The control panel of a therapy machine needs a face plate over an opening in the console's top. From the plate's edge nearest the machine's body and its middle line, the opening runs from 11 to 104 mm and ±95 mm, and the flat around it ends at 114 mm and ±106 mm. Bosses for 2.9 mm screws are at 5 and 106 mm, ±100 mm. Twelve keys of 12 × 16 mm rise through the plate: at 33, 53, 73 and 93 mm in two rows, 73 and 40 mm from the middle line, and four more at 93 mm, at 7, -23, -53 and -83 mm. A display showing 22 × 52 mm is centred at 50 mm, -50 mm. The key frame is glued below. The keys stand 0.4 mm over the plate, and a clear film covers the top, held by a double-sided tape of the same thickness with windows round the keys. Keys take up to 3.6 N. 200 plates are needed a year.

A flat plate with many openings, 200 times a year, is work for a CNC router: no mould or die, and a change of layout is only a new file. A 2 mm cutter passes the tightest inside corners, which have a radius of 1.5 mm. A laser would melt the edges of ABS and give off poisonous fumes, hydrogen cyanide among them. Two millimetres of grey ABS is stiff enough for 3.6 N on a key, since at least 7 mm of plate remains between neighbouring openings.

The outline is 111 × 210 mm with 3 mm corners. It overlaps the console's opening by 7 to 11 mm all round, which leaves a continuous land for a sealing bead and for the four corner screws in 3.4 mm holes.

Each key opening is 12.8 × 16.8 mm, so a key has 0.4 mm on every side and doesn't rub when it tilts on its way down. The window matches the display's visible field, which hides the display's frame. The top stays plain, so the film can be bonded flat round the keys and the window.

The model, in CadQuery:

```python
"""Keypad plate, its underside at z = 0.

The edge nearest the machine's body is at x = 40, so x is 40 more than the brief's measure; y = 0 is the middle line.
"""

import cadquery as cq

SIDES = (-1, 1)  # near, far
KEYPAD_X, KEYPAD_HALF, KEYPAD_T, KEYPAD_IN = (40, 151), 105, 2, 5
KEYPAD_SCREWS = [(x, s * (KEYPAD_HALF - KEYPAD_IN)) for x in (KEYPAD_X[0] + KEYPAD_IN, KEYPAD_X[1] - KEYPAD_IN) for s in SIDES]
KEYS = [(73 + 20 * i, y) for y in (73, 40) for i in range(4)] + [(133, 7 - 30 * i) for i in range(4)]
KEY_SIZE, DISPLAY_AT, DISPLAY_WINDOW = (12, 16), (90, -50), (22, 52)


def keypad_film(thickness):
    return (
        cq.Workplane("XY")
        .pushPoints([(sum(KEYPAD_X) / 2, 0)])
        .box(KEYPAD_X[1] - KEYPAD_X[0], 2 * KEYPAD_HALF, thickness, centered=(True, True, False))
        .edges("|Z")
        .fillet(3)
        .faces(">Z")
        .workplane(origin=(0, 0, 0))
        .pushPoints(KEYPAD_SCREWS)
        .hole(2 * 1.7)
    )


def windows(places, width, height, radius, thickness):
    return (
        cq.Workplane("XY")
        .pushPoints(places)
        .box(width, height, thickness, centered=(True, True, False))
        .edges("|Z")
        .fillet(radius)
    )


def keypad_plate(thickness):
    return (
        keypad_film(thickness)
        .cut(windows(KEYS, KEY_SIZE[0] + 0.8, KEY_SIZE[1] + 0.8, 2.4, thickness))
        .cut(windows([DISPLAY_AT], *DISPLAY_WINDOW, 1.5, thickness))
    )


result = keypad_plate(KEYPAD_T)
```
